Six of these go in every kit, 120,000 a year. A pair of them, 11 mm apart, carries a small syringe that works as a hydraulic cylinder. The pair turns on an M3 screw between fixed plates 17 mm apart.

Datum: the pivot, with x along the barrel.

- The barrel is 10.2 mm outside and its axis lies at y = 10.
- Its flange, at x = 60, is 1.6 mm thick. It is 21 mm across and passes out through both strips, where it is up to 11 mm high.
- Near the pivot, a small plate between the strips holds the nozzle end. It has tenons 5.5 mm high and 2.5 mm thick at x = 0, y = 10.

The cylinder pushes with up to 10.3 N along its axis and pulls with up to 6 N. Users must be able to take the syringe out and put in a new one.

With 11 mm inside and 17 mm outside, each strip has 3 mm. Plywood 2.5 mm thick leaves 0.5 mm a side to turn freely, and laser cutting gives flange slot and pivot hole in one setting.

The flange sits in a slot 1.8 x 12 mm, which traps it both ways. Each strip takes about 5 N there. The head is enlarged to 8 x 19 mm, so that 3.1 mm of wood stands before and behind the slot. As a simple beam over 12 mm, that wood sees 5.15 × 12 / 8 / 4 = 1.9 MPa.

Between head and pivot the strip is 11 mm wide, centred on the barrel. A short foot carries the 3.2 mm pivot hole beside the axis. Corners are rounded to 1.8 mm.

The nozzle plate's mortise is 5.4 mm high, 0.1 mm under its tenon. The cradle presses together dry and pulls apart for a new syringe.

The model, in CadQuery:

```python
"""Cradle strip. Pivot at the origin; the barrel lies along X at CRADLE_OFFSET."""

import cadquery as cq

PLY = 2.5           # model makers' basswood plywood
PLAY = 0.2          # what the mortise is wider than the nozzle plate's nominal thickness
SLOT = PLY + PLAY   # the mortise takes the thickest sheet, dry; it grips the tenon by its height
TIGHT = 0.1         # a pressed tenon is this much longer than its mortise
PIVOT_D = 3.2       # turns on a 3 mm screw
FLANGE_SLOT = 1.8
SMALL_TENON = 5.5
CRADLE_L = 60
CRADLE_OFFSET = 10
STRIP_W, STRIP_HEAD, STRIP_END, STRIP_R = 11, 19, 8, 1.8
WORK_SLOT_L = 12

foot, head = STRIP_END / 2, CRADLE_L - STRIP_END / 2
near, far = CRADLE_OFFSET - STRIP_W / 2, CRADLE_OFFSET + STRIP_W / 2
low, high = CRADLE_OFFSET - STRIP_HEAD / 2, CRADLE_OFFSET + STRIP_HEAD / 2
strip = (
    cq.Workplane("XY")
    .polyline([(-foot, -foot), (foot, -foot), (foot, near), (head, near), (head, low), (head + STRIP_END, low),
               (head + STRIP_END, high), (head, high), (head, far), (-foot, far)])
    .close()
    .extrude(PLY)
    .edges("|Z").fillet(STRIP_R)
    .faces(">Z").workplane(origin=(0, 0, 0))
    .moveTo(CRADLE_L, CRADLE_OFFSET).rect(FLANGE_SLOT, WORK_SLOT_L)
    .moveTo(0, CRADLE_OFFSET).rect(SLOT, SMALL_TENON - TIGHT)
    .moveTo(0, 0).circle(PIVOT_D / 2)
    .cutThruAll()
)

result = strip
```
